The right eye of a toy dinosaur glows red when the toy is on and looks dark when it is off. It is cemented in a side window whose corners, in mm back and up from the window's middle, are (-11.7, -3.3), (-5.5, 2.3), (2.5, 5.7), (9.1, 4.7), (7.1, -2.1) and (-1, -5.3), rounded with radii of 0.9, 14, 10.8, 1.6, 6.7 and 12 mm and with 0.05 mm of play; behind the middle a 3 mm LED comes from inside, its 3.8 mm flange resting 4.2 mm in from the datum and its tip ending at the datum, which is the window's middle, 18.4 mm to the right of the head's middle. At the window's lowest corner the cheek's skin lies about 1.7 mm outside the datum. Children will poke it and try to pull it out with 90 N, and 100,000 are made a year.

Light must pass and fingers must not break it, so the lens is dark red polycarbonate, injection moulded. The tint hides the LED until it is lit.

The outside is part of a sphere of 20.3 mm radius. Its centre lies below and behind the window's middle, so the eye bulges most toward its lower edge. The inside follows at 2.2 mm, which keeps the wall even and free of sink marks.

A short tube, 5.2 mm across, stands on the inside and takes the LED in a 3.15 mm bore. The LED is thus centred and held close to the lens, with about 1.9 mm of plastic in front of it, and needs no bracket in the head.

The edge fills the window all round, and the cement works along the whole outline. But along the bottom the bare sphere would stand proud: at the lowest corner its outside is 3.0 mm out from the datum and the cheek 1.7 mm, which would leave a straight step of about 1.3 mm for a fingernail to catch, and only about 0.9 mm of edge in the cement. Halfway from there to the front corner the sphere is 1.2 mm out from the datum and the cheek 0.3 mm in, a step of about 1.5 mm. So a bevel of 45 degrees takes that outer edge down all along the bottom. It ends about 1.4 mm out at the lowest corner and 0.4 mm in at the halfway point, which is 0.3 and 0.1 mm under the cheek. The inside is set back behind the bevel, by 2.2 mm along the pull or about 1.5 mm square to the slope. At the lowest corner the edge thus reaches from 1.4 mm out to 0.8 mm in, and at least 1.4 mm of it lies in the cheek's 1.6 mm wall. Whether it holds 90 N is to be tested.

The model, in CadQuery:

```python
"""Right eye, about the datum: x runs back, y up, and the finished lens faces -z (it is drawn facing +z, then mirrored)."""

import math
import cadquery as cq

BOSS_DRAFT = 0.6
EYE, EYE_CORNERS = [(25.8, 102), (32, 107.6), (40, 111), (46.6, 110), (44.6, 103.2), (36.5, 100)], [0.9, 14, 12, 1.6, 8, 12]
EYE_AT, EYE_WALL = (18.4, 37.5, 105.3), 2.2
# Where the bevel ends on the lower edge, level with the cheek or just under it: x, y and z; the first and last points lie beyond the lens
EYE_FOOT = [(-12, -3.6, -3.5), (-9.9, -3.6, -2.1), (-7.2, -4.1, -0.8), (-4.4, -4.7, 0.4), (-1, -4.8, 1.4), (2.2, -4, 1.8), (4.1, -3.3, 1.9), (6.5, -1.6, 1.7), (8, 0, 1.8)]


def outline(points, radii):
    """A polygon with round corners; a radius is less where the sides are too short for it."""
    corners, arcs = [cq.Vector(*p) for p in points], []
    for a, b, c, r in zip(corners[-1:] + corners, corners, corners[1:] + corners[:1], radii):
        u, v = (a - b).normalized(), (c - b).normalized()
        run = min(r / math.tan(u.getAngle(v) / 2), 0.46 * (a - b).Length, 0.46 * (c - b).Length)
        arcs.append(((b + u * run).toTuple()[:2], (b + v * run).toTuple()[:2]))
    wire = cq.Workplane("XY").moveTo(*arcs[-1][1])
    for start, end in arcs:
        wire = wire.lineTo(*start).tangentArcPoint(end, relative=False)
    return wire.close()


def peg(at, d, z0, z1, draft=BOSS_DRAFT):
    """A round post or hole that is d across at z0 and narrows toward z1; with a negative draft it widens."""
    height = z1 - z0
    top = d / 2 - height * math.tan(math.radians(draft))
    return cq.Workplane(obj=cq.Solid.makeCone(d / 2, top, height, cq.Vector(*at, z0), cq.Vector(0, 0, 1)))


def ball(centre, radius):
    """A sphere whose seam lies underneath."""
    return cq.Workplane(cq.Plane(centre, xDir=(0, 0, -1), normal=(0, 1, 0))).sphere(radius)


def eye_outline():
    """The eye in side view, about its middle."""
    return outline([(y - EYE_AT[1], z - EYE_AT[2]) for y, z in EYE], EYE_CORNERS)


def eye_dome(inset=0.0):
    return ball((2.4, -6.2, -17), 20.3 - inset)


def eye_bevel(inset=0.0):
    """What a slope of 45 degrees takes off along the lower edge, so that no fingernail can catch it; an inset lowers the slope."""
    foot = [(x, z - y - 6 - inset) for x, y, z in EYE_FOOT]
    wire = (
        cq.Workplane("XZ", origin=(0, -6, 0))
        .spline(foot)
        .lineTo(foot[-1][0], 10)
        .lineTo(foot[0][0], 10)
        .close()
        .val()
    )
    return cq.Workplane(obj=cq.Solid.extrudeLinear(wire, [], cq.Vector(0, 6, 6)))


lens = (
    eye_outline()
    .extrude(17)
    .translate((0, 0, -9))
    .intersect(eye_dome())
    .cut(eye_bevel())
    .cut(eye_dome(EYE_WALL).cut(eye_bevel(EYE_WALL)))  # behind the bevel the edge stays deep enough for the cement
    .union(peg((0, 0), 5.2, -4.2, 8, -1).intersect(eye_dome(0.7)))
    .cut(peg((0, 0), 3.15, -4.2, 0.3))
)

result = lens.mirror("XY")
```
